A camera head hangs from a bent tube at the end of a robot arm. At each end the tube has to be joined to a flat pad, and it must come apart again for service. Both ends use the same connector, so two are needed a year.

The pad is the datum. It has a 5 mm pilot hole, 4 mm deep, and three M3 threads, 7 mm deep, on a 10 mm circle. The tube is 22 mm outside. Its end is reamed to 20 mm for a depth of 17 mm and stands 3 mm off the pad. Three 3.4 mm holes go through its wall 8 mm from the end, midway between the pad's threads.

The joint sees 4 N m of bending and 3 N m of twist, and it must not work loose. Sand is about, but nothing moves here.

Two sets of screws do the job: three hold the connector to the pad, and three through the tube's wall hold the tube. It is a small round piece, turned from 6061 and drilled in a jig.

A 4.98 mm pilot, 2.5 mm long, centres it on the pad. A 22 mm collar, 3 mm thick, gives the tube a stop flush with its outside. The plug itself is 19.98 mm across and 16 mm long, a close fit, so bending goes into the bore and not the cross screws.

Three 3.4 mm holes run its whole length. Their M3 screws are driven before the tube goes on and are hidden inside it. The cross threads are M3, 6 mm deep, set at 60° to the long holes so that they pass between them. A twist of 3 N m puts about 100 N on each cross screw.

The model, in CadQuery:

```python
"""Tube plug."""

import cadquery as cq

PITCH = {2: 0.4, 2.5: 0.45, 3: 0.5, 4: 0.7, 5: 0.8, 6: 1, 8: 1.25, 10: 1.5}  # ISO 261 coarse
TAP_DRILL = {2: 1.6, 2.5: 2.05, 3: 2.5, 4: 3.3, 5: 4.2, 6: 5, 8: 6.8, 10: 8.5}
CLEARANCE = {2: 2.4, 2.5: 2.9, 3: 3.4, 4: 4.5, 5: 5.5, 6: 6.6, 8: 9}  # ISO 273 medium
LEAD = 0.5  # lead-in of seats and spigots
CLOSE_PLAY = 0.02  # comes off a spigot that centres a gear or an axis
TUBE_D = 22
PLUG_COLLAR, PLUG_L, PLUG_D = 3, 16, 20  # the tube's ends are reamed 20 H7
PLUG_PILOT_D, PLUG_PILOT = 5, 2.5


def tapped(plane, screw, depth):
    """Blind threads, drilled three pitches deeper."""
    thread = plane.circle(screw / 2).extrude(-depth)
    drill = plane.circle(TAP_DRILL[screw] / 2).extrude(-(depth + 3 * PITCH[screw]))
    return thread.union(drill)


plug, pilot, top = (PLUG_D - CLOSE_PLAY) / 2, (PLUG_PILOT_D - CLOSE_PLAY) / 2, PLUG_COLLAR + PLUG_L
stub = (
    cq.Workplane("XZ")
    .polyline([
        (0, -PLUG_PILOT), (pilot - 0.3, -PLUG_PILOT), (pilot, -PLUG_PILOT + 0.3), (pilot, 0),
        (TUBE_D / 2, 0), (TUBE_D / 2, PLUG_COLLAR), (plug, PLUG_COLLAR),
        (plug, top - LEAD), (plug - LEAD, top), (0, top),
    ])
    .close()
    .revolve(360, (0, 0, 0), (0, 1, 0))
    .faces(">Z")
    .workplane(origin=(0, 0, top))
    .polarArray(5, 0, 360, 3)
    .hole(CLEARANCE[3], top)
)

cross = tapped(cq.Workplane("YZ", origin=(TUBE_D / 2, 0, PLUG_COLLAR + PLUG_L / 2)), 3, 7)
for angle in (60, 180, 300):
    stub = stub.cut(cross.rotate((0, 0, 0), (0, 0, 1), angle))

result = stub
```
